One side wall of a valve drive: it guides three rollers and carries the position switches. Measure back from the mounting plate, out from this wall's inner face, and up from mid-height.

- Mounting plate: M8 threads 25.5 out, ±27.5 up; 8 mm dowel 25.5 out, standing 10 proud.
- Cylinder: M6 threads at 154 and 170 back, ±25 up.
- Rollers, 32 mm, reach 13.9 out. Shut, they stand 11, 52 and 85 back, pressing 6.3 kN down, 1.5 and 3.0 kN up. They run back 60, 76 and 76 mm. The first enters at the front, as the wall slides forward over it; the other two enter from the rear.
- An 8 mm flag stands out through the wall and runs from 52 to 128 back.
- M3 screws outside: 32 and 148 back, ±12 up; 73.7, 79.7, 100.3 and 106.3 back, 20.4 down.
- Covers: M3 at 35 and 135 back, 4.5 out, seated ±32 up.

Height 70, thickness up to 20 behind the foot. Dry air, 60 °C, 300 a year.

Contact pressure decides the steel. The worst roller bears over about 12.4 mm: 0.418 √(6,300 × 206,000 / (16 × 12.4)) ≈ 1,070 MPa. I take 440C, milled from flat bar, with the track induction-hardened and ground.

The track is 32.04 wide, which gives the rollers 0.04 mm of play, and 14 deep in an 18 mm plate. It runs the full length, so the wall can slide over the first roller and the drive can slide in from the rear. A slot 10 wide and 86 long through its 4 mm floor lets the flag travel 76 mm with 1 mm on each side.

At the front a foot, 18 thick, turns 15 mm outward and takes the two M8 screws. Between them an 8.02 mm hole fits the dowel and sets the track's height.

Rebates 3 deep along both edges sink the covers inside the 70 mm height. The M6 heads are sunk 6.5 mm. All small threads are M3; those for the box break through the thin track floor, so their screws must not reach past it.

The part in build123d (millimetres):

```python
"""Sensor plate."""

from build123d import *

HEIGHT = 70
TRAVEL, CAM_STROKE = 60, 16
STROKE = TRAVEL + CAM_STROKE
G18 = 9.73  # 1/8 pipe thread, not used in this part
PITCH = {2: 0.4, 3: 0.5, 4: 0.7, 5: 0.8, 6: 1, 8: 1.25, 10: 1, G18: 0.907}
CORE = {2: 1.6, 3: 2.5, 4: 3.3, 5: 4.2, 6: 5, 8: 6.8, 10: 9, G18: 8.8}
CLEAR = {3: 3.4, 4: 4.5, 5: 5.5, 6: 6.6, 8: 9}
RUN_OUT = 1.6  # pitches drilled beyond a thread
PLATE_L, PLATE_T, FOOT_T, FOOT_OUT = 178, 18, 18, 15
PLATE_C, PLATE_C_END = 0.6, -30
FOOT_Y, BOLT_Z = PLATE_T + FOOT_OUT / 2, 27.5
DOWEL_D, DOWEL_L, SLIP = 8, 20, 0.02  # a dowel locates the foot on the mounting plate
SIDE_SCREWS = [(x, z) for x in (-170, -154) for z in (-25, 25)]
SIDE_SINK_D, SIDE_SINK, SIDE_RIM_D = 12, 6.5, 12.8
TRACK_W, TRACK_DEPTH, TRACK_R = 32.04, 14, 0.5
REBATE_W = 9
REBATE_DEPTH = 3
COVER_XS, COVER_Y = (-135, -35), 4.5
INNER_Z = HEIGHT / 2 - REBATE_DEPTH
YOKE_X = -101.5
LOAD_XS = (16.5, 49.5)
FLAG_SLOT = 10
DOG_D = 12
SHUT_X = YOKE_X + LOAD_XS[1]
BOX_X = SHUT_X - STROKE / 2
BOX_SCREWS = [(x, y) for x in (-58, 58) for y in (-12, 12)]
SLOT_AT = -17.5
BRACKET_PITCH = 6
HINGE = (-8.6, 7.6)
ARM = (16, 3.4)
SWITCH_ROLLER = 4.8
LEVER_REST = 12.5
LEVER_PRESS = 9
PRESSED = Vector(HINGE) + Vector(ARM).rotate(Axis.Z, LEVER_REST - LEVER_PRESS)
SWITCH_XS = (SHUT_X - PRESSED.X, SHUT_X - STROKE + PRESSED.X)
SWITCH_Z = -(DOG_D + SWITCH_ROLLER) / 2 - PRESSED.Y
BRACKET_SCREWS = [(x + t * SLOT_AT + s * BRACKET_PITCH / 2, SWITCH_Z) for x, t in zip(SWITCH_XS, (1, -1)) for s in (-1, 1)]
SENSOR_SCREWS = BRACKET_SCREWS + [(BOX_X + x, z) for x, z in BOX_SCREWS]
SMALL_TAP = 7
X, Y, Z = Vector(1, 0, 0), Vector(0, 1, 0), Vector(0, 0, 1)


def facing(way, *point):
    """The place at a point whose z looks along way."""
    return Plane(point, x_dir=Y if way.X else X, z_dir=way).location


def tapped(size, depth):
    Hole(size / 2, depth)
    Hole(CORE[size] / 2, depth + RUN_OUT * PITCH[size])


def make_side_plate():
    with BuildPart() as plate:
        with Locations((-PLATE_L / 2, PLATE_T / 2, 0)):
            Box(PLATE_L, PLATE_T, HEIGHT)
        with Locations((-FOOT_T / 2, FOOT_Y, 0)):
            Box(FOOT_T, FOOT_OUT, HEIGHT)
        with BuildSketch(Plane.YZ):
            RectangleRounded(2 * TRACK_DEPTH, TRACK_W, TRACK_R)
        extrude(amount=-PLATE_L, mode=Mode.SUBTRACT)
        with Locations((0, 0, HEIGHT / 2), (0, 0, -HEIGHT / 2)):
            Box(2 * PLATE_L, 2 * REBATE_W, 2 * REBATE_DEPTH, mode=Mode.SUBTRACT)
        with Locations([facing(Y, x, PLATE_T, z) for x, z in SIDE_SCREWS]):
            CounterSinkHole(SIDE_SINK_D / 2, SIDE_RIM_D / 2, SIDE_SINK, 90)
            Hole(CLEAR[6] / 2)
        with BuildSketch(Plane.YZ.offset(PLATE_C_END)):  # the chamfers stop short of the foot
            with Locations((PLATE_T, HEIGHT / 2), (PLATE_T, -HEIGHT / 2)):
                RegularPolygon(PLATE_C, 4)
        extrude(amount=-PLATE_L, mode=Mode.SUBTRACT)
        with Locations(facing(X, 0, FOOT_Y, 0)):
            Hole((DOWEL_D + SLIP) / 2, DOWEL_L / 2 + 2)
        with Locations([facing(X, 0, FOOT_Y, s * BOLT_Z) for s in (-1, 1)]):
            Hole(CLEAR[8] / 2)
        with Locations([facing(s * Z, x, COVER_Y, s * INNER_Z) for x in COVER_XS for s in (-1, 1)]):
            tapped(3, SMALL_TAP)
    return plate.part


with BuildPart() as plate:
    add(make_side_plate())
    with BuildSketch(Plane.XZ):  # the flag runs here
        with Locations((BOX_X, 0)):
            SlotCenterToCenter(STROKE, FLAG_SLOT)
    extrude(amount=-PLATE_T, mode=Mode.SUBTRACT)
    with Locations([facing(Y, x, PLATE_T, z) for x, z in SENSOR_SCREWS]):
        tapped(3, SMALL_TAP)

result = plate.part
```
